Turning a pipette's volume wheel must drive both its spindle coupling and its counter, lock in fifty places a turn, and drive the counter alone when lifted 1.8 mm. In mm above the frame's deck, inside a 14.8 bore: the coupling has fifty V teeth, 5.35 outer and 4.75 inner radius, 1.6 high, round a 9.2 pilot ending at 5; the counter's 7-tooth, module 0.4 gear, with a profile shift of +0.5, stands 8.4 off axis, from −1.6 to 3.9, and turns five times as fast; the lock pawl, with V teeth from 6.45 to 7.45 radius, spans 6 to 7.4 and withdraws 3.4 up; a bush has an 11.8 bore from 11.1, a step at 21.3 and a 10.56 bore above, and needs a 10 x 1 O-ring for drag; the wheel's socket, 10.36 with 9.36 flats, 2.5 keys and snap beads at 33.9, ends at 38. A 7.5 spindle rises inside to 11.6, a 7 plunger stem enters above; 121 °C steam; 40,000 yearly.

One sleeve carries all three sets of teeth, so no joint between them can slip and upset the reading. I mould it in PEEK, which bears steam and runs well on its neighbours. All teeth lie along the axis, and the gate sits on the plain waist between gear and lock teeth, where nothing rubs.

- **Gear.** 35 teeth drive the counter's 7 at five to one. They are 1.9 mm high, and the counter's gear is tall enough to stay in mesh through the lift.
- **Clutch.** Fifty V teeth inside the foot fit over the coupling's. The 1.8 mm lift clears their 1.6 mm height by 0.2 mm.
- **Lock.** Fifty V teeth outside have pointed upper ends that lead the pawl in.

A groove holds the O-ring in the bush's bore. The shoulder above it, at 19.5 mm, meets the bush's step after 1.8 mm. The neck is 10.4 mm, with flats, a cross slot and a snap groove for the wheel.

CAD program (CadQuery, mm):

```python
"""Drive sleeve. Its foot stands on the frame's deck, which is at Z = 79.5 here."""

import math
import cadquery as cq

CLOSE = 0.1
LEAD = 0.635
TURNS, SPARE_TURNS = 18, 1  # a spare turn at each end takes up what calibration shifts
SETTING = TURNS * LEAD
SPARE = SPARE_TURNS * LEAD
KEY_W, KEY_PLAY = 2.5, 0.12  # the volume wheel's keys, and their play in the slot
ROOF_Z = 45
NUT_TOP = 54
BAY_TOP = 78
DECK_T = 1.5
NUT_FLANGE_T = 1
NUT_L = NUT_TOP - ROOF_Z + NUT_FLANGE_T
MODULE = 0.4
DRIVE_GEAR = (35, -0.5, 7.3, 6.3)
SLEEVE_Z, SLEEVE_R, NECK_D, NECK_FLATS, SLEEVE_TOP, LIFT = BAY_TOP + DECK_T, 5.8, 10.4, 9.4, 117.5, 1.8
LOCK_TEETH, LOCK_TIP, LOCK_ROOT, LOCK_Z, LOCK_H, LOCK_LEAD = 50, 7.25, 6.25, 86.5, 2.2, 0.5
DRIVE_GEAR_H = 1.9
BRAKE_Z = 97
BRAKE_BORE = 10
COUPLING_Z = 75.4
SOCKET_H = 3
PILOT_R = 4.6
PILOT_H = 5
CLUTCH_TIP = 5.35
CLUTCH_ROOT = 4.75
SPINDLE_Z = NUT_TOP - NUT_L
FLATS_Z = COUPLING_Z - SPARE - SPINDLE_Z
FLATS_L = SETTING + 2 * SPARE + SOCKET_H
SPINDLE_L = FLATS_Z + FLATS_L
KNOB_Z = 110.3
BEAD_Z = KNOB_Z + 3.1
KNOB_KEY = 1.8


def polar(r, angle):
    return r * math.cos(math.radians(angle)), r * math.sin(math.radians(angle))


def half_section(*points):
    """A section in XZ through (radius, height) points, to revolve."""
    return cq.Workplane("XZ").polyline(points).close()


def serrated(count, tip, root, z=0):
    """A ring of V teeth, with a tooth toward the front."""
    points = [polar(root if k % 2 else tip, 270 + 180 * k / count) for k in range(2 * count)]
    return cq.Workplane("XY", origin=(0, 0, z)).polyline(points).close()


def pointed(tip, root, z, lead):
    """Ends that lead a mate into a ring of fifty V teeth."""
    depth = tip - root
    return cq.Solid.makeLoft([serrated(LOCK_TEETH, tip - less, root - less, z + rise).val() for less, rise in ((0, 0), (depth, lead))], True)


def teeth(count, shift, tip, root, z=0, first=0):
    """A gear's section, with a tooth at the angle first; the flanks are arcs through the involute."""
    pitch = MODULE * count / 2
    base = pitch * math.cos(math.radians(20))
    involute = lambda r: math.degrees(math.sqrt((r / base) ** 2 - 1) - math.acos(base / r))
    half = lambda r: (82 + 42 * shift) / count + involute(pitch) - involute(r)
    radii = (base, (2 * base + tip) / 3, tip)
    gear = cq.Workplane("XY", origin=(0, 0, z)).moveTo(*polar(root, first - half(base)))
    for k in range(count):
        angle = first + 360 * k / count
        foot, middle, end = [polar(r, angle - half(r)) for r in radii]
        gear = gear.lineTo(*foot).threePointArc(middle, end)
        foot, middle, end = [polar(r, angle + half(r)) for r in radii]
        gear = gear.lineTo(*end).threePointArc(middle, foot).lineTo(*polar(root, angle + half(base)))
        gear = gear.threePointArc(polar(root, angle + 180 / count), polar(root, angle + 360 / count - half(base)))
    return gear.close()


def bead(z, depth):
    r = NECK_D / 2
    return half_section((r + 0.1, z - 0.8), (r - depth, z - 0.2), (r - depth, z + 0.2), (r + 0.1, z + 0.25))


def key_slot():
    """The slot across the drive sleeve's top."""
    width = KEY_W + KEY_PLAY
    return cq.Workplane("XY", origin=(0, 0, SLEEVE_TOP - KNOB_KEY - 0.2)).box(2 * NECK_D, width, KNOB_KEY + 1, centered=(True, True, False))


SLEEVE_WAIST = SPINDLE_Z + SPINDLE_L + 2

neck, pilot, groove = NECK_D / 2, PILOT_R + CLOSE / 2, BRAKE_BORE / 2 + 0.03
sleeve = half_section(
    (0, SLEEVE_Z), (SLEEVE_R + 0.3, SLEEVE_Z), (SLEEVE_R + 0.3, LOCK_Z), (SLEEVE_R, LOCK_Z), (SLEEVE_R, BRAKE_Z - 0.7), (groove, BRAKE_Z - 0.7), (groove, BRAKE_Z + 0.7),
    (SLEEVE_R, BRAKE_Z + 0.7), (SLEEVE_R, BRAKE_Z + 2), (neck, BRAKE_Z + 2), (neck, SLEEVE_TOP - 0.5), (neck - 0.3, SLEEVE_TOP), (0, SLEEVE_TOP),
).revolve(360, (0, 0, 0), (0, 1, 0))
flats = (  # flats for the volume wheel
    cq.Workplane("XY", origin=(0, 0, KNOB_Z + 1.9))
    .pushPoints([(0, side * (NECK_FLATS / 2 + 1)) for side in (-1, 1)])
    .box(12, 2, 6, centered=(True, True, False))
)
bore = half_section(
    (0, SLEEVE_Z), (pilot, SLEEVE_Z), (pilot, SLEEVE_Z + PILOT_H - 0.2), (4.05, SLEEVE_Z + PILOT_H + 0.6), (3.95, SLEEVE_WAIST), (3.55, SLEEVE_WAIST),
    (3.78, SLEEVE_TOP), (0, SLEEVE_TOP),
).revolve(360, (0, 0, 0), (0, 1, 0))

result = (
    sleeve.cut(flats)
    .cut(bead(BEAD_Z, 0.33).revolve(360, (0, 0, 0), (0, 1, 0)))
    .cut(key_slot())
    .union(teeth(*DRIVE_GEAR, SLEEVE_Z, 270).extrude(DRIVE_GEAR_H))
    .union(serrated(LOCK_TEETH, LOCK_TIP, LOCK_ROOT, LOCK_Z).extrude(-LOCK_H))
    .union(cq.Workplane(obj=pointed(LOCK_TIP, LOCK_ROOT, LOCK_Z, LOCK_LEAD)))
    .cut(serrated(LOCK_TEETH, CLUTCH_TIP + CLOSE, CLUTCH_ROOT + CLOSE, SLEEVE_Z).extrude(LIFT))
    .cut(bore)
)
```
